In a small toy gearmotor a worm must drive an output gear through one intermediate part that turns on a fixed 2 mm steel pin. Heights are along the pin, from the case's underside.
- Worm: acetal, one start, module 0.5, pitch diameter 6 mm, lead angle 4.8 degrees. Its axis crosses 9.5 mm from the pin, at height 17.5 mm.
- Output gear: acetal, 42 teeth, module 0.5, 20 degrees, shift -0.3, 13.2 mm from the pin, from 5.4 to 12.7 mm high.
- The overall reduction is about 99:1.
- Bosses of the case end at 5.3 mm below and 21.2 mm above. The upper one is at most 5.4 mm thick.
- The worm locks, so a push on the toy lands on these teeth: 23 N at the output gear.
- Two per toy, 40,000 a year, greased for life.

The centre distances give the teeth. At the worm, 9.5 less 3 mm leaves a 6.5 mm pitch radius: 26 teeth. At the output, 53 teeth together fit 13.25 mm, so the pinion has 11, and the pair runs 0.05 mm close to make up for bearing play. The ratio is 26 x 42 / 11 = 99.

Wheel and pinion are one PA6 moulding, so no joint between them can slip, and nylon suits both acetal mates. The pinion, 7.6 mm wide with a shift of +0.3, takes the 23 N at roughly 21 MPa (23 / (7.2 x 0.5 x 0.3)).

The wheel is 3 mm wide, centred on the worm. Its teeth are straight, so the mould simply opens; the price is a small contact patch on the worm. A 7.6 mm hub joins the two and starts 0.4 mm above the output gear. The same diameter on top leaves room for the gate outside the case's boss. The bore has 0.14 mm of play on the pin.

The part in FreeCAD (millimetres):

```python
"""Cluster gear. Worm wheel and pinion in one; it turns on a steel pin."""

import math
import FreeCAD as App
import Part
from FreeCAD import Vector

P = 14  # from the case's middle to the output gear's axis
DRAFT = 0.55
CASE_H = 35
OUTPUT_X = P
FINE, WORM_D, WHEEL_TEETH, PINION_TEETH, OUTPUT_TEETH = 0.5, 6, 26, 11, 42  # 99:1
SHIFT = 0.3
MOTOR_Y = 4.3
MOTOR_Z = CASE_H / 2
PIN_Y = MOTOR_Y - (WORM_D + FINE * WHEEL_TEETH) / 2
MESH_CLOSER = 0.05  # the load opens the centres by 0.17 through the bearings' play; set closer by this, the pair keeps a contact ratio of 1.26
PIN_X = OUTPUT_X - math.sqrt((FINE * (PINION_TEETH + OUTPUT_TEETH) / 2 - MESH_CLOSER) ** 2 - PIN_Y ** 2)
PIN_D = 2
PIN_PLAY = 0.14
MESH_ANGLE = math.degrees(math.atan2(PIN_Y, PIN_X - OUTPUT_X))
CLUSTER_Z = (5.5, 21)
PINION_W = 7.6
WHEEL_W = 3
WORM_BACKLASH = 0.12
CLUSTER_HUB_D = 7.6  # wider than the lid's boss, so that the gate's stub on its end runs clear


def polar(r, degrees):
    return Vector(r * math.cos(math.radians(degrees)), r * math.sin(math.radians(degrees)), 0)


def pin(d, z0, z1, angle=DRAFT):
    """A drafted boss or core pin, d across at z0."""
    height = abs(z1 - z0)
    end_r = d / 2 - height * math.tan(math.radians(angle))
    return Part.makeCone(d / 2, end_r, height, Vector(0, 0, z0), Vector(0, 0, 1 if z1 > z0 else -1))


def tooth_points(module, teeth, shift, backlash, addendum):
    """(radius, half angle) of an involute flank: root, start of the involute, middle, tip."""
    pitch, pressure = module * teeth / 2, math.radians(20)
    base, root, tip = pitch * math.cos(pressure), pitch + module * (shift - addendum - 0.25), pitch + module * (shift + addendum)
    involute = lambda a: math.tan(a) - a
    half = lambda r: math.degrees((module * (math.pi / 2 + 2 * shift * math.tan(pressure)) - backlash) / (2 * pitch) + involute(pressure) - involute(math.acos(min(base / r, 1))))
    start = max(base, root)
    return [(r, half(r)) for r in (root, start, (start + tip) / 2, tip)]


def tooth(module, teeth, shift, backlash, angle, addendum=1):
    """The outline of one tooth, at the given angle, and of the root up to the next tooth."""
    root, start, middle, tip = tooth_points(module, teeth, shift, backlash, addendum)
    at = lambda point, s: polar(point[0], angle + s * point[1])
    pitch_angle = 360 / teeth
    curves = [
        Part.LineSegment(at(root, -1), at(start, -1)),
        Part.Arc(at(start, -1), at(middle, -1), at(tip, -1)),
        Part.LineSegment(at(tip, -1), at(tip, 1)),
        Part.Arc(at(tip, 1), at(middle, 1), at(start, 1)),
        Part.LineSegment(at(start, 1), at(root, 1)),
        Part.Arc(at(root, 1), polar(root[0], angle + pitch_angle / 2), polar(root[0], angle + pitch_angle - root[1])),
    ]
    return [curve.toShape() for curve in curves]


def fine_gear(teeth, shift, backlash, start, module=FINE):
    """The section of a spur gear, with a tooth at the angle start."""
    outline = []
    for i in range(teeth):
        outline += tooth(module, teeth, shift, backlash, start + i * 360 / teeth)
    return Part.Face(Part.Wire(outline))


(low, high), under, over = CLUSTER_Z, MOTOR_Z - WHEEL_W / 2, MOTOR_Z + WHEEL_W / 2
pinion = fine_gear(PINION_TEETH, SHIFT, 0.1, MESH_ANGLE + 180 + 180 / PINION_TEETH).translated(Vector(0, 0, low)).extrude(Vector(0, 0, PINION_W))
wheel = fine_gear(WHEEL_TEETH, 0, WORM_BACKLASH, 90).translated(Vector(0, 0, under)).extrude(Vector(0, 0, WHEEL_W))
part = pinion.multiFuse([
    pin(CLUSTER_HUB_D, under, low + PINION_W),
    wheel,
    pin(CLUSTER_HUB_D, over, high),
])
bore = Part.makeCylinder((PIN_D + PIN_PLAY) / 2, high - low, Vector(0, 0, low))

result = part.cut(bore).removeSplitter()
Part.show(result)
```
